Until a servomotor is wired up, the contacts of its encoder socket need a cover against dust and knocks, one that a fitter pulls off with his fingers and throws away. It goes over a plastic wall of 18.6 x 12.6 mm with 1.6 mm corners, which leans in by 1° and is 3.6 mm high, rising to 4.2 mm over the middle; there are 15 mm of height above the wall's foot. Stores range from -15 to 70 °C, and 30,000 motors leave the works each year.

A cap that stretches needs no latch. The inside is 0.2 mm smaller than the wall on every side, about 3 % over the short side, which a soft TPE takes up easily and still grips with after months in store. The inside leans by the same 1° as the wall, so it touches over its full height.

Inside it is 4.2 mm deep, to match the raised middle. Sides and top are 1.3 mm thick, enough to keep the shape when pinched. The top edge is rounded by 2 mm, and a low pip, about 8.9 x 8 mm at its foot, stands on top. Overall height is 6.7 mm.

With no undercut, the cap drops out of a plain two-plate mould gated at the rim.

The part in build123d (millimetres):

```python
"""Encoder cap."""

import math
from build123d import *

DRAFT = 0.5
ENCODER_SHROUD = (18.6, 12.6, 4.2)
SHROUD_R = 1.6
SOCKET_DRAFT = 1
CAP_WALL = 1.1
CAP_GRIP = 0.2
CAP_EDGE_R = 2
ENCODER_PIP = (5, 4.5, 1.2)


def slope(length, angle=DRAFT):
    return length * math.tan(math.radians(angle))


def drafted_block(width, depth, corner, z, height):
    """A round-cornered block on the plane at z, which narrows away from it."""
    with BuildPart() as block:
        for level, lean in ((z, 0), (z + height, slope(abs(height), SOCKET_DRAFT))):
            with BuildSketch(Plane.XY.offset(level)):
                RectangleRounded(width - 2 * lean, depth - 2 * lean, corner - lean)
        loft(ruled=True)
    return block.part


def cap_pip(pip, top):
    length, width, height = pip
    with BuildPart() as bump:
        with BuildSketch(Plane.XZ):
            with BuildLine():
                Spline((0, top + height), (width / 2, top + height * 0.55), (width, top - 0.3), tangents=((1, 0), (1, -0.7)))
                Polyline((width, top - 0.3), (width - 1, top - 0.8), (0, top - 0.8), (0, top + height))
            make_face()
        revolve(axis=Axis.Z)
    return scale(bump.part, (length / width, 1, 1), about=(0, 0, 0))


size = ENCODER_SHROUD
pip = ENCODER_PIP

width, depth, height = size
top = height + CAP_WALL + 0.2
outside = drafted_block(width + 2 * CAP_WALL, depth + 2 * CAP_WALL, SHROUD_R + CAP_WALL, 0, top)
room, bump = drafted_block(width - 2 * CAP_GRIP, depth - 2 * CAP_GRIP, SHROUD_R, 0, height), cap_pip(pip, top)
with BuildPart() as soft:
    add(outside)
    fillet(soft.edges().group_by(Axis.Z)[-1], CAP_EDGE_R)
    add(bump)
    add(room, mode=Mode.SUBTRACT)

result = soft.part
```
